- Floor of a small sensor housing on top of a rover's mast. It fixes the housing to the mast and comes off by hand.
- Datum: centre of the mast's top end; x rearward, y right, z up.
- Mast: 6.35 mm wooden dowel, ending at z 0.
- The housing's cover stands on the base: 25 x 64 mm, corner radius 2 mm, centred at x 4.5, y -25.
- The cover takes 2.2 mm screws, 9.5 mm long, from below at (-4.5, -53.5) and (13.5, 3.5). It has 3 mm pegs, 1 mm long, at (13.5, -53.5) and (-4.5, 3.5).
- An M4 thumb screw, 8 mm long, is to hold it from the front.
- Load: the housing's own weight, and about 4 N from a hand, at which the rover tips.
- Half a metre up a thin mast, so it must be light.
- Full sun. 40 a year.

Most of the base is a plate, 25 x 64 mm and 2.4 mm thick, that matches the cover. Below it a neck 12 mm deep takes the mast in a 6.7 mm bore. The bore stops at the plate, so the housing rests on the mast's end and the thumb screw only has to stop it turning or lifting.

The neck is 13 mm wide but reaches 8 mm forward of the mast's axis. That leaves 4.65 mm of wall in front of the bore, enough for a threaded insert 4 mm long. The thumb screw then works in brass and not in plastic.

Two diagonal holes pass the cover's screws. In the other two corners, shallow holes 3.4 mm across take its pegs, so two screws are enough to hold four corners.

It is printed in PETG with the top face on the bed, so the neck grows upright and no support is needed.

CAD program (build123d, mm):

```python
"""Head base. The mast's tip bears on the origin."""

from build123d import *

SIDES = (-1, 1)  # left, right
LEAD_IN = 0.5
DOWEL_BORE = 6.7
M4_CLEAR = 4.5
INSERT_M4 = 5
INSERT_M4_L = 4
TAPPER_CLEAR = 2.6
HEAD_L = 64
HEAD_W = 25
HEAD_FLOOR = 2.4
HEAD_U, HEAD_V = 4.5, -25  # its middle from the mast
NECK_D, NECK_H, NECK_FRONT = 13, 12, 8
HEAD_POST = (9, 28.5)
HEAD_PEG = 3
DOWN = (Align.CENTER, Align.CENTER, Align.MAX)
CUT = Mode.SUBTRACT
X, Y, Z = Vector(1, 0, 0), Vector(0, 1, 0), Vector(0, 0, 1)


def facing(origin, z, x=None):
    """The place at origin whose z points along z."""
    return Plane(origin, x_dir=x or (Y if abs(z.X) > 0.9 else X), z_dir=z).location


def bore(origin, out, d, depth, lead=LEAD_IN):
    """A hole with a lead-in, into the face at origin that looks along out."""
    with Locations(facing(origin, out)):
        Cylinder(d / 2, depth, align=DOWN, mode=CUT)
        if lead:
            Cone(d / 2, d / 2 + lead, lead, align=DOWN, mode=CUT)


def pinch(origin, out, depth, insert_l=INSERT_M4_L):
    """Seat of a thumb screw's insert, and the way on to the dowel."""
    bore(origin, out, INSERT_M4, insert_l + 0.4, 0.3)
    bore(origin, out, M4_CLEAR, depth, 0)


HEAD_SCREWS = [(HEAD_U + s * HEAD_POST[0], HEAD_V + s * HEAD_POST[1]) for s in SIDES]
HEAD_PEGS = [(HEAD_U - s * HEAD_POST[0], HEAD_V + s * HEAD_POST[1]) for s in SIDES]

with BuildPart() as part:
    with BuildSketch():
        with Locations((HEAD_U, HEAD_V)):
            RectangleRounded(HEAD_W, HEAD_L, 2)
    extrude(amount=HEAD_FLOOR)
    with BuildSketch():
        with Locations(((NECK_D / 2 - NECK_FRONT) / 2, 0)):
            RectangleRounded(NECK_FRONT + NECK_D / 2, NECK_D, 2.5)
    extrude(amount=-NECK_H)
    bore((0, 0, -NECK_H), -Z, DOWEL_BORE, NECK_H)
    pinch((-NECK_FRONT, 0, -NECK_H / 2), -X, NECK_FRONT)
    for u, v in HEAD_SCREWS:
        bore((u, v, 0), -Z, TAPPER_CLEAR, HEAD_FLOOR, 0)
    for u, v in HEAD_PEGS:
        bore((u, v, HEAD_FLOOR), Z, HEAD_PEG + 0.4, HEAD_FLOOR - 1, 0.3)

result = part.part
```
